An air cylinder moves a sliding block 100 mm up and down in a tool magazine, and two rods, one on each side of the 25 mm piston rod, keep the block from turning. Each rod stands in the block's top face, which has a 12 mm reamed seat 8 mm deep and an M10 thread behind it to 22 mm, and slides in a sintered bronze bush, 16 mm H8 and 30 mm long, whose lower end is 15 mm above the block at the top of the stroke and 115 mm at the bottom. The piston rod takes most of the tilting load and leaves about 12 N·m to each guide; the cylinder's side is 17.5 mm from the guide's axis, coolant mist is present, and 300 magazines a year need 600 rods.

A thread alone would leave the rod's place to its play, so a ground pilot of 11.99 mm centres it in the block and the M10 only pulls it down. I turn the rod from C45, induction harden it for the bush, and grind shank and pilot together so that they share one axis. For that it runs between centres, in a 60° centre hole, 4 mm across, in each end. In a plain corner between pilot and shoulder the wheel would leave a radius that holds the shoulder off the block, so the pilot has an undercut there, 2 mm wide and 11.5 mm in diameter; 5 mm of pilot remain to centre the rod. The undercut lies 0.25 mm inside the edge of the block's seat, so its own corner may have a radius of 0.2 mm at most.

The shank is 15.94 mm, which gives at least 0.06 mm of play in the bush. It stands 157 mm above the block. At the bottom of the stroke the bush's upper end is at 145 mm, so 12 mm still shows. The spanner flats, 13 mm across, take the last 10 mm and therefore never enter the bush.

Bending of 12 N·m gives 12,000/398 mm³ = 30 MPa in the shank. The 7.7 mm thread relief would see about 270 MPa if it had to carry this alone, so the shank's shoulder must be drawn tight against the block.

The model, in OpenSCAD:

```openscad
// Guide rod.

$fn = 96;

eps = 0.01;
TIGHT = 0.02;
RELIEF = 3.15;
RELIEF_DEPTH = 2.3;  // M10, pitch 1.5
TILT_STROKE = 100;
CYLINDER_Z = -265;
CYLINDER_BRACKET_HEIGHT = 50;
GUIDE_BUSH_LENGTH = 30;
GUIDE_BUSH_TOP = CYLINDER_Z - CYLINDER_BRACKET_HEIGHT + GUIDE_BUSH_LENGTH;
TILT_BLOCK_TOP = -330;
FORK_EAR = [32, 22];
GUIDE_ROD_D = 15.94;
GUIDE_ROD_LENGTH = GUIDE_BUSH_TOP - TILT_BLOCK_TOP + TILT_STROKE + 12;
GUIDE_ROD_PILOT = [12, 8];  // its seat in the block: diameter, depth; the pilot is 1 shorter
UNDERCUT = [2, 0.5];  // width, less in diameter than the seat; corner radius 0.2 at most
CENTRE_HOLE = [4, 2, 4];  // 60 degrees: diameter at the mouth, drill, depth

// Its pilot centres it in the tilt block; M10 behind that.
module guide_rod() {
    thread_d = 10;
    lead = 1;
    start = -FORK_EAR[1];
    shoulder = 1 - GUIDE_ROD_PILOT[1];
    pilot_r = (GUIDE_ROD_PILOT[0] - TIGHT / 2) / 2;
    relief_r = (thread_d - RELIEF_DEPTH) / 2;
    undercut_r = (GUIDE_ROD_PILOT[0] - UNDERCUT[1]) / 2;
    mouth_r = CENTRE_HOLE[0] / 2;
    drill_r = CENTRE_HOLE[1] / 2;
    cone = (mouth_r - drill_r) / tan(30);

    difference() {
        rotate_extrude()
            polygon([
                // centre hole
                [0, start + CENTRE_HOLE[2]],
                [drill_r, start + CENTRE_HOLE[2]],
                [drill_r, start + cone],
                [mouth_r, start],
                // thread
                [thread_d / 2 - lead, start],
                [thread_d / 2, start + lead],
                // the thread's run-out groove
                [thread_d / 2, shoulder - RELIEF],
                [relief_r, shoulder - RELIEF],
                [relief_r, shoulder],
                // pilot
                [pilot_r, shoulder],
                [pilot_r, -UNDERCUT[0]],
                // undercut, so that the shoulder bears on the block
                [undercut_r, -UNDERCUT[0]],
                [undercut_r, 0],
                // rod
                [GUIDE_ROD_D / 2, 0],
                [GUIDE_ROD_D / 2, GUIDE_ROD_LENGTH - lead],
                [GUIDE_ROD_D / 2 - lead, GUIDE_ROD_LENGTH],
                // centre hole
                [mouth_r, GUIDE_ROD_LENGTH],
                [drill_r, GUIDE_ROD_LENGTH - cone],
                [drill_r, GUIDE_ROD_LENGTH - CENTRE_HOLE[2]],
                [0, GUIDE_ROD_LENGTH - CENTRE_HOLE[2]]
            ]);

        // wrench flats
        for (side = [0, 1])
            mirror([side, 0, 0])
                translate([6.5, -9, GUIDE_ROD_LENGTH - 10])
                    cube([2.5, 18, 10 + eps]);
    }
}

guide_rod();
```
